The end walls of a pallet shuttle have status lights that shine out of a 45° chamfer along their top edge. This part fills one of the light slots and spreads the light of an LED strip behind it, so that people in the aisle see an even bar. The slot is 108 mm long and 5 mm high with round ends, and runs horizontally into the wall. At the slot's mid-height, the wall is 9.5 mm deep from the chamfered face to a cavity, and the LEDs' face lies 1 mm further in. The light's face should follow the chamfer. It sees dust and the odd wipe, no load. Build 600 a year.

An even bar needs a milky body with some depth in front of the LEDs, and its face has to slope at 45° while its sides run straight into the wall. Printing in white translucent resin gives both in one piece, and 600 a year would hardly repay a mould.

The body is 107.8 x 4.8 mm with round ends, 0.1 mm smaller than the slot all round, so it slides in from the front and is glued. At mid-height it reaches 9 mm in from the chamfer. That is 0.5 mm short of the cavity, and it leaves 1.5 mm to the LEDs. The sloping face stands about 0.2 mm proud of the chamfer, so no groove is left there to collect dirt.

The part in CadQuery (millimetres):

```python
"""Long diffuser. X runs along the wall, Y up and Z out of the wall; the origin lies on the chamfer, at the middle of the slot."""

import cadquery as cq

LIGHTS = [(161, 155.5, 62), (280, 155.5, 62), (366, 156.5, 108)]
LIGHT_H = 5

long = LIGHTS[2][2]

light = (
    cq.Workplane("XY", origin=(0, 0, -9))
    .slot2D(long - 0.2, LIGHT_H - 0.2)
    .extrude(9 + LIGHT_H)
)

# everything in front of the 45 degree chamfer
front = (
    cq.Workplane("YZ", origin=(0, 0, 0.3))
    .polyline([(-LIGHT_H, LIGHT_H), (LIGHT_H, -LIGHT_H), (LIGHT_H, LIGHT_H)])
    .close()
    .extrude(long, both=True)
)

result = light.cut(front)
```
